We need the rear panel of a rack UPS, which carries its power and data fittings. Datum: middle of the case's lower front edge; x right, y rearward, z up, in mm. Inside, the case is 429 wide, from z 1.5 to 172.8; the panel's face is at y 683. Case holes, 3.3, at y 671: walls z 14, 160; floor x −170, 10, 162.

Fittings (x/z; screws are M3 where no size is given):
- outlets, 39.7 round, screws ±25.5 upright: 87, 137, 187/37; 137, 187/100
- breakers, 26×32, screws ±21 upright: 37/37, 37/100, 87/100
- pack socket, 36.5×16, screws ±24 across, its cover's ±13.5 upright: 45/150
- fan, 116 bore, 4.8 tapping screws 105 square: −62/64
- wiring box, 78×130, M4 ±74 upright: −169/87
- card cage, 104×34: −62/148; screws ±59.25 across at z 148, 158
- jacks, 16×13.5: 104, 126, 148/156.2
- USB, 12×11: 170/154.9
- stop terminal, 9×7.5: 190/153.2
- port shelf's flange: 88–206/132–143

Breakers are pushed with 10 N, in air at 48 °C. 4,000 a year.

Nearly every fitting wants an opening of its own shape, so I laser cut the panel from 1.2 mm DC01 steel. At 4,000 a year that saves a large die for one pattern of holes.

All four edges fold forward by 22 mm. The folds stiffen a sheet that is nearly half openings, and give the case's rivets a flat land 12 mm in from the face.

The holes for outlets, breakers and pack socket are 0.5 mm larger than the bodies. The data sockets and the stop terminal get 0.5 mm on every side, since they stand on a board whose position adds its own error. At these sizes 9.8 mm of sheet remains between neighbouring outlets and 5 mm between the jacks.

The fan's hole is 116 mm, the same as its bore, so the sheet covers none of the stream. At the wiring box and the card cage the window is smaller than the box outside, so the box's edge stays hidden behind the panel.

Box and shelf are welded on before the powder coat, which then covers the joints as well. The earth studs on both, the panel's rivet holes and the card cage's screw holes, each with the land round it, must be masked for it: the case and the cage are earthed through them. A coat of 0.08 mm would also close the 3.3 mm holes to 3.14 mm, too tight for the 3.2 mm rivets.

The part in build123d (millimetres):

```python
"""Rear panel."""

from itertools import pairwise
from build123d import *

LEFT, RIGHT, FRONT, BACK, DOWN, UP = (-1, 0, 0), (1, 0, 0), (0, -1, 0), (0, 1, 0), (0, 0, -1), (0, 0, 1)
BOTH = (-1, 1)
CLEARANCE = {3: 3.4, 4: 4.5, 5: 5.5}
LOCK_WASHER = {3: (7, 3.2, 0.6), 4: (9, 4.3, 1)}  # DIN 6796, flat as tightened
FLUSH_HOLE = 3.3
WIDTH, HEIGHT, DEPTH = 432, 174, 683
CHASSIS_T, T = 1.5, 1.2  # sheet gauges
SIDE, MID = WIDTH / 2, HEIGHT / 2
INSIDE, CEILING, REAR = SIDE - CHASSIS_T, HEIGHT - T, DEPTH - T
RELIEF = 3
REAR_FLANGE = 22
CLEAT_T = 2
CLEAT_Y, CLEAT_Z, CLEAT_HOLES = 445, 41.5, (20, 34)
PARTITION_X = 7
ROOF_TAB_AT = (618, 106)
FAN_HOLES = 105
FAN_BORE = 116
FAN_X, FAN_Z = -104, 64
REAR_FAN_X = -62
GUARD_WIRE = 1.6
DOOR_Y = -5
POD_X = 160
DECK_Z = 20
BOARD_T = 1.6
BOARD_Z = 10
RECTIFIER_Y = 168
INVERTER_Y = 414
POWER_HOLES = [(94 * s, y) for s in BOTH for y in (-114, -24, 46, 114)] + [(0, 42)]
INPUT_Y = 588
INPUT_HOLES = [(94 * s, y) for s in BOTH for y in (-42, 36)] + [(-36, -42), (0, 36)]
WALL_BOARDS = {"Control": (130, 80, 108), "Charger": (200, 100, 288), "Output": (180, 80, 495)}  # on the partition: length, height, y of the middle
WALL_BOARD_FOOT, HOLE_INSET = 68, 6
SNAP_CORNERS = {"Control": (-1,), "Charger": BOTH, "Output": (1,)}
PORT_AT = (147, 648)
PORT_HOLES = [(51 * s, y) for s in BOTH for y in (-26, 4)]
SLOT_Y = 606
SLOT_HOLES = ((-24, 9), (24, 9), (-12, -9))
SHORT_STANDOFF = 6
SINK = (39, 120, 100)
SINK_BASE = 6
SINK_X, SINK_Y, SINK_HOLES = 40, -24, 112
SENSOR_Z = 50
SENSOR_LUG_T = 0.7
DEVICE_Z = 21
SINK_LOADS = {"Rectifier": ("Fast diode", "IGBT", "IGBT", "Thyristor", "Thyristor"), "Inverter": ("IGBT", "Fast diode", "IGBT", "Thyristor")}
FILM_T = 0.5
SINK_TOP = BOARD_Z + BOARD_T + SINK[2]
SPACER_H = 15
FUSE_ROWS = {"Fuse": {"BAT+": -22, "BAT-": 10, "L": 38}, "Bypass": {"L": -13}}
POST, POST_X, POST_PAIR = (17.4, 12, 8), 38.5, 13  # the screw terminals
POSTS = {board: {**{name: (-POST_X, y) for name, y in rows.items()}, "MAINS": (POST_X, rows["L"])} for board, rows in FUSE_ROWS.items()}
POSTS["Fuse"] |= {f"STRING{pole} {source}": (POST_X, FUSE_ROWS["Fuse"][f"BAT{pole}"] + s * POST_PAIR / 2)
                  for pole in "+-" for s, source in zip(BOTH, ("modules", "pack"))}
SMALL_SINK_BASE = 5
SMALL_DEVICE_Z = 19.3
SMALL_TAB_T = 2.6
SMALL_SINKS_AT = {"Charger IGBT": ((16, 2), (50, 2)), "Flyback switch": ((-62, 8),), "Flyback diode": ((-33, -36),)}  # the middle of each face
OUTLETS_30, OUTLETS_20 = ((87, 37), (137, 37), (187, 37)), ((137, 100), (187, 100))
OUTLET_FACE = 39.7
OUTLET_SCREWS = 51
BREAKERS = {50: (37, 37), 30: (37, 100), 20: (87, 100)}  # by rated current: the input, and the two groups of outlets
BREAKER_WINDOW = (26, 32)
BREAKER_SCREWS = 42
PACK_SOCKET_AT = (45, 150)
PACK_SOCKET = (36.5, 16, 48)
PACK_SOCKET_SCREWS = 48
PACK_COVER_SCREWS = 27
WIRING_X = -169
WIRING_BOX = (78, 55, 130)
WIRING_SCREW_RISE = 74
WIRING_Y = REAR - WIRING_BOX[1]
TERMINAL_X = -191
TERMINAL_FLANGE = 4
TERMINAL_SCREWS = 78
CAGE = (104, 92, 34)
CAGE_Z = 148
CAGE_SCREWS = 118.5
CAGE_FIXINGS = [(s * CAGE_SCREWS / 2, 10) for s in BOTH]  # the cage is unscrewed to lift the rear fan out
SHELF_Z = 143
JACK, USB, STOP_TERMINAL = (16, 21, 13.5), (12, 16.5, 11), (9, 12, 7.5)
JACK_X, USB_X, STOP_X = (104, 126, 148), 170, 190
LUG_T = 1.6


def at(x, y, z, way=UP):
    """A place whose z axis points that way, with its y axis upright where it can be."""
    across = Vector(UP).cross(Vector(way)) if way[2] == 0 else Vector(RIGHT)
    return Plane((x, y, z), x_dir=across, z_dir=way).location


def corners(w, h):
    return [(u * w / 2, v * h / 2) for u in BOTH for v in BOTH]


def on(bases, spots=((0, 0),), z=0, way=UP):
    """The places of the spots, at height z, on each of the bases."""
    return [base * at(u, v, z, way) for base in bases for u, v in spots]


def on_walls(spots):
    return [at(s * SIDE, y, z, (s, 0, 0)) for s in BOTH for y, z in spots]


def on_rear(spots):
    return [at(x, DEPTH, z, BACK) for x, z in spots]


def upright_pair(pitch):
    return [(0, s * pitch / 2) for s in BOTH]


POD_PLACE = at(POD_X, DOOR_Y, MID, FRONT)
GUARDS = [at(FAN_X, 0, FAN_Z, FRONT), at(REAR_FAN_X, DEPTH, FAN_Z, BACK)]
CLEATS = on_walls([(CLEAT_Y, CLEAT_Z)])
BOARDS = {
    **{name: at(FAN_X, y, BOARD_Z) for name, y in (("Rectifier", RECTIFIER_Y), ("Inverter", INVERTER_Y), ("Input", INPUT_Y))},
    **{name: at(PARTITION_X - BOARD_Z, y, WALL_BOARD_FOOT + h / 2, LEFT) for name, (_, h, y) in WALL_BOARDS.items()},
    "Fuse": at(FAN_X, RECTIFIER_Y + SINK_Y, SINK_TOP + FILM_T + SPACER_H),
    "Bypass": at(FAN_X, INVERTER_Y + SINK_Y - SINK_HOLES / 4, SINK_TOP + FILM_T + SPACER_H),
    "Port": at(*PORT_AT, SHELF_Z - T + SHORT_STANDOFF),
    "Slot": at(REAR_FAN_X, SLOT_Y, CAGE_Z - CAGE[2] / 2 + BOARD_Z),
    "Display": POD_PLACE * Pos(Z=DECK_Z),
}
BOARD_HOLES = {
    "Rectifier": POWER_HOLES, "Inverter": POWER_HOLES, "Input": INPUT_HOLES, "Port": PORT_HOLES, "Slot": SLOT_HOLES,
    "Fuse": corners(2 * SINK_X - SINK_BASE, SINK_HOLES), "Bypass": corners(2 * SINK_X - SINK_BASE, SINK_HOLES / 2),
    **{name: corners(length - 2 * HOLE_INSET, h - 2 * HOLE_INSET) for name, (length, h, _) in WALL_BOARDS.items()},
}
BOARD_HOLES["Charger"] += upright_pair(WALL_BOARDS["Charger"][1] - 2 * HOLE_INSET)
SNAP_HOLES = {name: [(s * (length / 2 - HOLE_INSET), HOLE_INSET - h / 2) for s in SNAP_CORNERS[name]] for name, (length, h, _) in WALL_BOARDS.items()}
BOARD_HOLES |= {name: [spot for spot in BOARD_HOLES[name] if spot not in snapped] for name, snapped in SNAP_HOLES.items()}
PORT_Z = BOARDS["Port"].position.Z + BOARD_T
TERMINALS = at(TERMINAL_X, WIRING_Y + T, MID, BACK)
SINKS = [BOARDS[name] * Pos(s * SINK_X, SINK_Y, BOARD_T) * Rot(Z=90 + 90 * s) for name in SINK_LOADS for s in BOTH]
SINK_FACE = at(0, 0, DEVICE_Z, LEFT)
SINK_FACES = [sink * SINK_FACE for sink in SINKS]
SENSOR_SPOT = (0, SENSOR_Z - DEVICE_Z)
SENSORS = on(SINK_FACES[1::2], [SENSOR_SPOT])
SMALL_SINKS = [BOARDS["Charger"] * Pos(*spot, BOARD_T) * Rot(Z=90) for spots in SMALL_SINKS_AT.values() for spot in spots]
SMALL_FACE, SMALL_FOOT = at(0, 0, SMALL_DEVICE_Z, LEFT), at(SMALL_SINK_BASE / 2, 0, 0, DOWN)
SMALL_FACES = [sink * SMALL_FACE for sink in SMALL_SINKS]
POST_PLACES = {name: on([BOARDS[name]], posts.values(), BOARD_T) for name, posts in POSTS.items()}
CASE_RIVETS = {
    "front": on_walls([(9, MID + s * 66.5) for s in BOTH]) + [at(x, 11, 0, DOWN) for x in (-185, -28, 80, 185)],
    "partition": [at(PARTITION_X + 10, y, 0, DOWN) for y in (60, 230, 400, 570)],
    "bay floor": [at(SIDE, y, 16, RIGHT) for y in (130, 364, 560)],
    "bay roof": [at(SIDE, y, 83, RIGHT) for y in (110, 320, 548)] + [at(SIDE, *ROOF_TAB_AT, RIGHT)],
    "rear": on_walls([(DEPTH - 12, MID + s * 73) for s in BOTH]) + [at(x, DEPTH - 12, 0, DOWN) for x in (-170, 10, 162)],
}
CLEAT_SEATS = on(CLEATS, corners(*CLEAT_HOLES))
WIRING_COVER_SEATS = on(on_rear([(WIRING_X, MID)]), upright_pair(2 * WIRING_SCREW_RISE))
TERMINAL_SEATS = on([TERMINALS], upright_pair(TERMINAL_SCREWS))
FAN_SCREWS = {use: on([guard], corners(FAN_HOLES, FAN_HOLES), GUARD_WIRE) for use, guard in zip(("front", "rear"), GUARDS)}
BOARD_SEATS = {use: [seat for name in names for seat in on([BOARDS[name]], BOARD_HOLES[name])]
               for use, names in {"floor": ("Rectifier", "Inverter", "Input"), "wall": WALL_BOARDS, "ports": ("Port",), "slot": ("Slot",), "fuses": FUSE_ROWS}.items()}
GUIDE_SEATS = [at(FAN_X + s * (SINK_X - SINK_BASE / 2), INVERTER_Y + SINK_Y + SINK_HOLES / 2, SINK_TOP + FILM_T) for s in BOTH]
SHORT_SCREWS = {
    **{use: on(seats, z=BOARD_T) for use, seats in BOARD_SEATS.items()},
    "air guide": GUIDE_SEATS,
    **{("sensor", 2 * k + 1): on([sensor], z=SENSOR_LUG_T) for k, sensor in enumerate(SENSORS)},
    **{("small device", k): on([face], z=SMALL_TAB_T) for k, face in enumerate(SMALL_FACES)},
    "small sinks": on([sink * SMALL_FOOT for sink in SMALL_SINKS], z=BOARD_T),
    "outlets": on(on_rear(OUTLETS_30 + OUTLETS_20), upright_pair(OUTLET_SCREWS)),
    "breakers": on(on_rear(BREAKERS.values()), upright_pair(BREAKER_SCREWS)),
    "pack socket": on(on_rear([PACK_SOCKET_AT]), [(s * PACK_SOCKET_SCREWS / 2, 0) for s in BOTH]),
    "pack cover": on(on_rear([PACK_SOCKET_AT]), upright_pair(PACK_COVER_SCREWS), T),
    "slot cover": on(on_rear([(REAR_FAN_X, CAGE_Z)]), [(s * CAGE_SCREWS / 2, 0) for s in BOTH], T),
    "card cage": on(on_rear([(REAR_FAN_X, CAGE_Z)]), CAGE_FIXINGS),
}
POST_WASHERS = on(sum(POST_PLACES.values(), []), z=POST[2] + LUG_T)
M4_SCREWS = {
    "cleats": on(CLEAT_SEATS, z=CLEAT_T),
    "terminals": on(TERMINAL_SEATS, z=TERMINAL_FLANGE),
    "wiring cover": on(WIRING_COVER_SEATS, z=T),
    "posts": on(POST_WASHERS, z=LOCK_WASHER[4][2]),
}


def plane_x(x):
    """Sketches in y and z; extrudes to the right."""
    return Plane.YZ.offset(x)


def plane_y(y):
    """Sketches in x and z; extrudes to the front."""
    return Plane.XZ.offset(-y)


def plane_z(z):
    return Plane.XY.offset(z)


def bent(plane, line, t=T, radius=None):
    """The section of a bent sheet: one face follows the line, and the metal lies to its left. The bends have one inner radius, or each its own."""
    radii = radius if isinstance(radius, list) else [radius or t] * len(line)
    near = [Vector(p) for p in line]
    ways = [(b - a).normalized() for a, b in pairwise(near)]
    lefts = [Vector(-way.Y, way.X) for way in ways]
    far = [p + (a + b) * (t / (1 + a.dot(b))) for p, a, b in zip(near, lefts[:1] + lefts, lefts + lefts[-1:])]
    with BuildSketch(plane) as section:
        Polygon(*near, *far[::-1], align=None)
        for p, q, a, b, r in zip(near[1:], far[1:], ways, ways[1:], radii):
            outer, inner = (p, q) if a.cross(b).Z > 0 else (q, p)
            fillet(section.vertices().sort_by_distance(inner)[0], r)
            fillet(section.vertices().sort_by_distance(outer)[0], r + t)
    return section.sketch


def pierce(places, d, depth=4):
    with Locations(*places):
        Hole(d / 2, depth)


face, y, play = plane_y(DEPTH), DEPTH - REAR_FLANGE, 0.5
with BuildPart() as rear:
    extrude(bent(plane_x(0), [(y, CHASSIS_T), (DEPTH, CHASSIS_T), (DEPTH, CEILING), (y, CEILING)]), INSIDE - RELIEF, both=True)
    extrude(bent(plane_z(CHASSIS_T + RELIEF), [(INSIDE, y), (INSIDE, DEPTH), (-INSIDE, DEPTH), (-INSIDE, y)]), CEILING - CHASSIS_T - 2 * RELIEF)
    with BuildSketch(face):
        with Locations(*OUTLETS_30, *OUTLETS_20):
            Circle((OUTLET_FACE + play) / 2)
        with Locations(*BREAKERS.values()):
            Rectangle(BREAKER_WINDOW[0] + play, BREAKER_WINDOW[1] + play)
        with Locations(PACK_SOCKET_AT):
            Rectangle(PACK_SOCKET[0] + play, PACK_SOCKET[1] + play)
        with Locations((WIRING_X, MID)):
            RectangleRounded(WIRING_BOX[0] - 6, WIRING_BOX[2] - 6, 3)
        with Locations((REAR_FAN_X, CAGE_Z)):
            Rectangle(CAGE[0] - 2 * T, CAGE[2] - 2 * T)
        for (w, _, h), places in ((JACK, JACK_X), (USB, [USB_X]), (STOP_TERMINAL, [STOP_X])):
            with Locations(*[(x, PORT_Z + h / 2) for x in places]):
                Rectangle(w + 2 * play, h + 2 * play)
    extrude(amount=T, mode=Mode.SUBTRACT)
    pierce(GUARDS[1:], FAN_BORE)
    pierce(FAN_SCREWS["rear"], CLEARANCE[5])
    pierce(M4_SCREWS["wiring cover"], CLEARANCE[4])
    pierce([p for use in ("outlets", "breakers", "pack socket", "pack cover", "slot cover", "card cage") for p in SHORT_SCREWS[use]], CLEARANCE[3])
    pierce(CASE_RIVETS["rear"], FLUSH_HOLE)

result = rear.part
```
